- Sits between a filter and a lens in the detection path of a fluorescence reader, and keeps the two glasses from touching.
- All three lie in one bore of 20.1 mm. Datum: the filter's face.
- Filter: flat glass, 20 mm in diameter.
- Lens: 20 mm in diameter, plano-convex, its convex face of 15.5 mm radius toward the filter.
- A beam 17 mm across must pass.
- The stack is pushed together by hand and locked from behind, so the load is a few newtons.
- Faint light is measured here: no reflections, no loose burrs or dust.
- One per instrument, 300 instruments a year.

The lens bulges toward the filter, so the length matters most. Over a 17 mm opening its face stands out 15.5 - √(15.5² - 8.5²) = 2.5 mm. A ring 3 mm long therefore keeps the crown about 0.5 mm off the filter.

The outside is 20 mm, an easy slide in the bore, and the inside is 17 mm, the full beam. That leaves a 1.5 mm wall, plenty for a few newtons. The lens rests on the inner edge of the ring and centres itself there.

It is turned from aluminium bar in one clamping, tumbled to remove burrs that could mark the glass, and anodised black.

The model, in CadQuery:

```python
"""Lens spacer."""

import cadquery as cq

APERTURE = 17
LENS_D = 20
SPACER_L = 3

result = (
    cq.Workplane("XY")
    .circle(LENS_D / 2)
    .circle(APERTURE / 2)
    .extrude(SPACER_L)
)
```
